The battery of a patrol robot stands on a flat steel deck and is lifted out for service. Something must keep it from sliding fore and aft. A separate strap, screwed down at the same two points, holds it down and sideways.

Datum: robot centre on the deck's top, x across, y lengthwise.

- Battery: 166 mm in x, 197 mm in y, centred at y 8, 7.5 kg, flat underneath.
- Fixing points: M6 threads in the deck at x ±102, y 0. The strap's feet are 40 mm wide and lie on top.
- Fore and aft play: no more than 2 mm each way.
- Load: the battery's own weight, 75 N, fore or aft in a knock.
- A motor controller's edge stands at y -95.
- Dry, indoors; ten a year.

Two upright edges and a floor are enough, so the tray is one piece of 2 mm 5052 aluminium, laser cut with two bends. Ten a year need no tool.

The flanges stand 201 mm apart inside, 2 mm clear of the battery at each end, so it drops in without jamming. They rise to 30 mm above the deck. If the whole 75 N pushes at the top of one, the bend sees 75 x 28 = 2.1 N m over a 166 mm width, or 19 MPa.

The front flange's outer face comes to y -94.5, just short of the controller.

The floor is as wide as the battery. At y 0 it runs out into two ears, 40 mm wide like the strap's feet, with 6.6 mm holes at x ±102. One M6 screw on each side then holds tray and strap together. The sides stay open, because the strap's legs guide the battery there.

The part in CadQuery (millimetres):

```python
"""Battery tray."""

import cadquery as cq

ALU_T = 2
CLEAR = {3: 3.4, 4: 4.5, 5: 5.5, 6: 6.6, 8: 9}  # ISO 273 medium
BATTERY = (166, 197, 171)
BATTERY_Y = 8
STRAP_W = 40
STRAP_SCREW_X = 102

STRAP_SCREWS = [(s * STRAP_SCREW_X, 0) for s in (1, -1)]

w, deep = BATTERY[0] / 2, BATTERY[1] / 2 + ALU_T + ALU_T / 2

inside = (
    cq.Workplane("XY", origin=(0, BATTERY_Y, ALU_T))
    .box(2 * w, 2 * deep - ALU_T, 30 - ALU_T, centered=(True, True, False))
    .edges("|X and <Z")
    .fillet(ALU_T)
)
strap = (
    cq.Workplane("XY")
    .box(2 * (STRAP_SCREW_X + 12), STRAP_W, ALU_T, centered=(True, True, False))
    .edges("|Z")
    .fillet(4)
)
tray = (
    cq.Workplane("XY", origin=(0, BATTERY_Y, 0))
    .box(2 * w, 2 * deep + ALU_T, 30, centered=(True, True, False))
    .edges("|X and <Z")
    .fillet(2 * ALU_T)
    .cut(inside)
    .union(strap)
)
screws = cq.Workplane("XY").pushPoints(STRAP_SCREWS).circle(CLEAR[6] / 2).extrude(ALU_T)

result = tray.cut(screws)
```
